An inductive switch tells the controller when a steered wheel points straight ahead. Design its holder.

It hangs under a fixed plate. Heights count down from the plate's underside, x from the steering axis. The plate is 12 thick and has two M5 threads through it at x = −98, y = ±13.3. The switch is an M8x1 barrel, 42 long, and lies along x, 50 below the plate. Its face must sit at x = −79.5 and be adjustable by a millimetre or so. It comes with two nuts, 4 thick.

The turning bracket sweeps a radius of 78.5 at the switch's height. From 75 below the plate downward it passes right underneath the holder.

There is no load beyond a knock or a tug on the lead. The place is dusty. Each robot has four, and we build one robot a year.

A length of flat bar does this: 25 x 40 aluminium, sawn to 64 and drilled in a jig. No milling is needed.

Two 5.5 holes run its whole length, so M5x75 screws from below reach 11 into the plate. An 8.2 cross hole takes the switch between them, with 6.5 of metal to either screw hole.

The length follows from the bracket underneath. At 64 the block ends 11 above it and still leaves 10 below the cross hole.

The thickness of 25 puts the inner face at x = −85.5. The switch stands 6 out of it, enough for the 4 mm nut and about 2 to spare. A nut on each side sets the gap and locks it.

The model, in CadQuery:

```python
"""Switch block. The plate's underside is at z = 520, and x = 0 lies 98 out from the steering axis, at the brief's x = -98."""

import cadquery as cq

CLEAR = {3: 3.4, 4: 4.5, 5: 5.5, 6: 6.6, 8: 9, 10: 11}
CLOSE = {6: 6.2, 8: 8.2, 10: 10.2}  # close-fitting holes; the 8.2 takes the switch's barrel
Z_PLATE = 520
SWITCH_T = 25
SWITCH_W = 40
Z_SWITCH = 470
Z_SWITCH_BLOCK = 456

result = (
    cq.Workplane("XY", origin=(0, 0, Z_SWITCH_BLOCK))
    .box(SWITCH_T, SWITCH_W, Z_PLATE - Z_SWITCH_BLOCK, centered=(True, True, False))
    .pushPoints([(0, SWITCH_W / 3), (0, -SWITCH_W / 3)])
    .circle(CLEAR[5] / 2)
    .cutThruAll()
    .cut(
        cq.Workplane("YZ", origin=(0, 0, Z_SWITCH))
        .circle(CLOSE[8] / 2)
        .extrude(SWITCH_T / 2, both=True)
    )
)
```
